Two humps in the cover of an underwater vehicle are empty, and I want lift from them: at least 2 kg each in seawater, at 300 m. That makes 80 pieces a year.

The piece stands on the flat top of the main float. Measure from the axis of a 16 mm pillar that comes up through it. The pillar's head, 32 mm across, holds the piece down from 72 mm above the main float. The pillar may shift by about 1 mm as the deck below it grows with heat.

At the bottom the cover leaves 109 mm ahead of the axis, 86 mm inboard and 100 mm outboard. At 72 mm up it leaves 88, 72 and 84 mm. Its nose is round in plan and its shoulders curve inward. A sonar, 76 mm in diameter, stands with its axis 321 mm behind the pillar.

Lift at 300 m calls for rigid foam that doesn't crush. At 250 kg/m3 each litre lifts 0.775 kg, so 2 kg takes at least 2.6 litres.

The block is 140 mm wide and 370 mm long with half-round ends, which follow the cover's nose. It reaches 94 mm ahead of the pillar and 276 mm behind, 7 mm short of the sonar. The pillar's head sets the height of 72 mm.

The top edge is rounded to 50 mm to stay under the cover's shoulders. About 3.0 litres remain, for 2.3 kg of lift.

The pillar's hole is 19 mm, so there is 1.5 mm all round for the deck's growth.

The outline is routed and the shoulders are finished with a ball cutter, which needs no mould. Paint seals the cut cells. The block is glued to the main float.

CAD program (FreeCAD, mm):

```python
"""Top float. The origin lies on the main float's top, 398 mm behind the pillar's axis; the bow is -Y."""

import FreeCAD as App
import Part
from FreeCAD import Vector

CREEP = 1.5
LOBE_X = 166
TOP_FLOAT_HALF, TOP_FLOAT_Y, TOP_FLOAT_H, TOP_FLOAT_EDGE = 70, (-492, -122), 72, 50
PILLAR_D = 16
KNOBS = ((LOBE_X, -398, 775), (203, 409, 760))  # the cover's knobs: x from the vehicle's middle, y, height from the ground; the first stands over this float's pillar


def oblong(half, y0, y1):
    """A closed wire with straight sides and half-round ends."""
    a, b = Vector(half, y0 + half, 0), Vector(half, y1 - half, 0)
    c, d = Vector(-half, y1 - half, 0), Vector(-half, y0 + half, 0)
    return Part.Wire([
        Part.LineSegment(a, b).toShape(),
        Part.Arc(b, Vector(0, y1, 0), c).toShape(),
        Part.LineSegment(c, d).toShape(),
        Part.Arc(d, Vector(0, y0, 0), a).toShape(),
    ])


TOP_FLOAT = oblong(TOP_FLOAT_HALF, *TOP_FLOAT_Y)

block = Part.Face(TOP_FLOAT).extrude(Vector(0, 0, TOP_FLOAT_H))
top_edges = [e for e in block.Edges if e.CenterOfMass.z > TOP_FLOAT_H - 0.01]
block = block.makeFillet(TOP_FLOAT_EDGE, top_edges)

hole = Part.makeCylinder(PILLAR_D / 2 + CREEP, TOP_FLOAT_H + 2, Vector(0, KNOBS[0][1], -1))
block = block.cut(hole)

result = block
Part.show(result)
```
